Two small disc brakes on a manipulator each float on a pair of shoulder screws. This part holds those screws; 80 a year.

Datum is the pads' axis and the disc's face at the fixed pad. The screws are 16 mm in the shoulder, with M12 threads 18 mm long. They stand 67 mm out from the axis and 32 mm to either side, and their shoulders seat 54 mm from the disc's face. A brake cylinder, 96 mm square about the pads' axis, moves 1 mm along it beside this part.

The same part must weld into two places. At the elbow, a 20 mm bar crosses behind, from 87 to 107 mm out, and its edge lies in the shoulders' seating plane. At the tool, a wall stands 52 mm to one side of the axis, and an upright 6 mm web ends under the part, from 52 mm out. Braking force is 1.5 kN.

One small rectangle of plate serves both places if its edges suit both neighbours. It is laser cut from 12 mm S355, 49 x 104 mm.

The inner edge lies 52 mm out. That leaves 4 mm to the moving cylinder and lines up with the tool's web, on which the ledge sits. The half width is also 52 mm, so one end meets the tool's side wall and can be welded to it.

The outer edge is at 101 mm. At the elbow the ledge laps 14 mm onto the bar's edge, and the bar's last 6 mm stay free for a weld.

With 12 mm of thickness, each M12 screw has a full diameter of thread, and its shoulder seats on solid plate. The laser leaves the two holes out. They are drilled 10.2 mm and tapped in a jig after welding, so heat cannot spoil the 64 mm spacing that the caliper slides on. The part is welded bare, as zinc on the joints gives off harmful fumes and makes the welds porous. It is zinc plated after tapping, together with the pieces it is welded to. The elbow's bar is then painted, over a primer made for zinc.

The part in CadQuery (millimetres):

```python
"""Caliper ledge. Behind a small caliper's cylinder, about the pads' axis; x points out from the disc.

z = 0 is the face that the shoulders seat on, 54 from the disc's face at the fixed pad; the thickness runs away from the disc.
"""

import cadquery as cq

BAR_T = 20
SMALL_CALIPER = (96, 72, 8, 59, -48, 83, 67, 64)
LEDGE_T = 12
FLOAT_ROOM = 4
GUARD_X = SMALL_CALIPER[0] / 2 + FLOAT_ROOM


def guides(caliper):
    return [(caliper[6], side * caliper[7] / 2) for side in (1, -1)]


x0 = SMALL_CALIPER[0] / 2 + FLOAT_ROOM
x1 = SMALL_CALIPER[5] + FLOAT_ROOM + BAR_T - 6

result = (
    cq.Workplane("XY")
    .center((x0 + x1) / 2, 0)
    .rect(x1 - x0, 2 * GUARD_X)
    .extrude(LEDGE_T)
    .edges("|Z")
    .fillet(3)
    .faces(">Z")
    .workplane(origin=(0, 0, 0))
    .pushPoints(guides(SMALL_CALIPER))
    .hole(12)
)
```
